- Spreads stimulation current from one metal contact over a wet cloth that lies on the finger extensor muscles.
- Datum: middle of the electrode's insulating tray, 58 x 42 mm, x along its length.
- Cloth above: 52.8 x 36.4 mm with cut corners. No edge of this part may reach past it.
- The tray's corner pockets, radius 7.5 mm round (±26, ±18), must stay free.
- Face toward the cloth: hollow, radius 46.8 mm, its axis turned 8° from x. The tray's floor under it is 1.8 mm thick, and some of that must remain as insulation.
- Contact: a washer at (0.4, 4.1) with a 5 mm hub and an 8 mm flange, 0.7 mm thick, flush with the face.
- Current 13.1 mA rms; at most 2 mA/cm².
- Water and sweat daily. Yearly: 2,000.

It must conduct, bend with the tray and live in water, where metal foil would crack or corrode. Carbon-filled silicone does all three.

The outline is 50 x 34 mm, so the cloth laps it by 1.4 mm at the ends and 1.2 mm at the sides. The corners are scooped out 0.4 mm clear of the pockets. About 15.6 cm² remain, and 13.1 mA over that is 0.84 mA/cm².

At 1.1 mm thick it leaves 0.7 mm of tray beneath it as insulation. Round the 5 mm hub hole, a recess of 8.1 mm takes the flange. It is 0.5 mm deep for a 0.7 mm flange, so the rubber is squeezed by 0.2 mm and the contact stays tight.

One long groove and two short cross grooves, 1.6 mm wide and 0.4 mm deep, carry water along under the cloth so that it wets evenly. The piece is pressed in its curved shape.

CAD program (CadQuery, mm):

```python
"""Finger extensor conductor. The conductive face of a base, wholly under the cloth, with grooves that spread the water.

The origin is not the brief's datum: it lies on the washer's axis, 3.2 mm under the face, with z toward the cloth and x along the axis of the hollow.
The tray's middle is at (-1, -4) from it, and the tray's length is turned -8 degrees from x.
"""

import cadquery as cq

PANEL = 1.4
WING_R = 50
BASE_T = 1.8
BASE_CORNER = 8
CONDUCTOR_T = 1.1
CONDUCTOR_INSET = 4
GROOVE_W, GROOVE_DEPTH = 1.6, 0.4
WASHER_D = 8
WASHER_T = 0.7
WASHER_HUB_D = 5
BASE_SQUEEZE = 0.2


def sleeve(radius, low, high):
    """The layer from low to high over a hollow cylinder that touches z = 0 along the x axis."""
    return (
        cq.Workplane("YZ", origin=(-150, 0, radius))
        .circle(radius - low)
        .circle(radius - high)
        .extrude(400)
    )


def tray_plane(middle, turn):
    return cq.Workplane("XY").transformed(offset=(*middle, 0), rotate=(0, 0, turn))


def pocket_corners(middle, length, width, turn, reach=0):
    """The four round corner pockets of a base, seen from the forearm."""
    return (
        tray_plane(middle, turn)
        .rarray(length - 6, width - 6, 2, 2)
        .circle(BASE_CORNER - 0.5 + reach)
        .extrude(20)
    )


def conductor_room(middle, length, width, turn):
    """The conductor's outline, drawn out toward the forearm; it keeps clear of the pockets."""
    return (
        tray_plane(middle, turn)
        .rect(length - 2 * CONDUCTOR_INSET, width - 2 * CONDUCTOR_INSET)
        .extrude(20)
        .cut(pocket_corners(middle, length, width, turn, 0.4))
        .edges("|Z")
        .fillet(0.8)
    )


middle, length, width, turn = (-1, -4), 58, 42, -8
radius, face = WING_R, PANEL + BASE_T

grooves = (
    tray_plane(middle, turn)
    .slot2D(length - 2 * CONDUCTOR_INSET - 4, GROOVE_W)
    .extrude(20)
    .union(
        tray_plane(middle, turn)
        .rarray(1, width / 2 - 2, 1, 2)
        .slot2D(width / 2 - 9, GROOVE_W, 90)
        .extrude(20)
    )
    .intersect(sleeve(radius, face - GROOVE_DEPTH, face + 0.3))
)

washer_seat = face - WASHER_T + BASE_SQUEEZE
hub_hole = cq.Workplane("XY").circle(WASHER_HUB_D / 2).extrude(face)
washer_recess = (
    cq.Workplane("XY", origin=(0, 0, washer_seat))
    .circle((WASHER_D + 0.1) / 2)
    .extrude(face + 0.8 - washer_seat)
)

conductor = (
    conductor_room(middle, length, width, turn)
    .intersect(sleeve(radius, face - CONDUCTOR_T, face))
    .cut(grooves)
    .cut(hub_hole)
    .cut(washer_recess)
)

result = conductor
```
